A small gearmotor in a balance raises and lowers a test weight through a lead screw. This part holds the motor and the sensor that finds the end positions. The origin is the screw's axis at the part's underside.

It stands on two sleeves, 6 mm across, at (±14, 0), with M3 screws down through them. The motor sits on top with a 4 mm boss and M1.6 threads at (±4.5, 0). The sensor, also on top, covers x = 22 to 38 and y = ±7, and is fixed by M3 screws at (34.5, ±3.5). A flag of the lifter, 7 × 2.2 mm, rises through at (25, 0). The lifter's guides stop against the underside round the sleeves; a stalled motor then pulls down at the middle with about 160 N.

Keep within x = ±40 and y = −8 to 10. Dry, indoors; 4,000 a year.

Everything mounts on one level, so a flat plate does the job: 3 mm galvanised sheet, laser cut, with no bends. It needs no coating after cutting in dry air.

The outline is 59 × 16 mm, from x = −20 to 39, and carries the sensor's whole foot.

Stall decides the strength. 160 N in the middle of a 28 mm span gives 160 × 28 / 4 = 1120 N mm. At the 4.2 mm hole for the motor's boss 11.8 mm of width is left, and the stress is about 63 MPa, well below the steel's yield.

The same 3 mm gives the sensor's M3 screws six threads, so they need no nuts. Motor and sleeve screws pass through plain holes of 1.8 and 3.4 mm. The flag gets a 9 × 4 mm window, with 0.9 mm or more free on each side.

The part in build123d (millimetres):

```python
"""Motor plate."""

from build123d import *

SENSOR_SCREWS = [(9.5, -3.5), (9.5, 3.5)]
GUIDE_X = 14
FLAG_X = 25
PLATE_T = 3
MOTOR_SCREWS = [(-4.5, 0), (4.5, 0)]

with BuildPart() as plate:
    with BuildSketch():
        with Locations((9.5, 1)):
            RectangleRounded(59, 16, 2)
        Circle(2.1, mode=Mode.SUBTRACT)
        with Locations(*MOTOR_SCREWS):
            Circle(0.9, mode=Mode.SUBTRACT)
        with GridLocations(2 * GUIDE_X, 0, 2, 1):
            Circle(1.7, mode=Mode.SUBTRACT)
        with Locations((FLAG_X, 0)):
            RectangleRounded(9, 4, 1, mode=Mode.SUBTRACT)
            with Locations(*SENSOR_SCREWS):
                Circle(1.5, mode=Mode.SUBTRACT)
    extrude(amount=PLATE_T)

result = plate.part
```
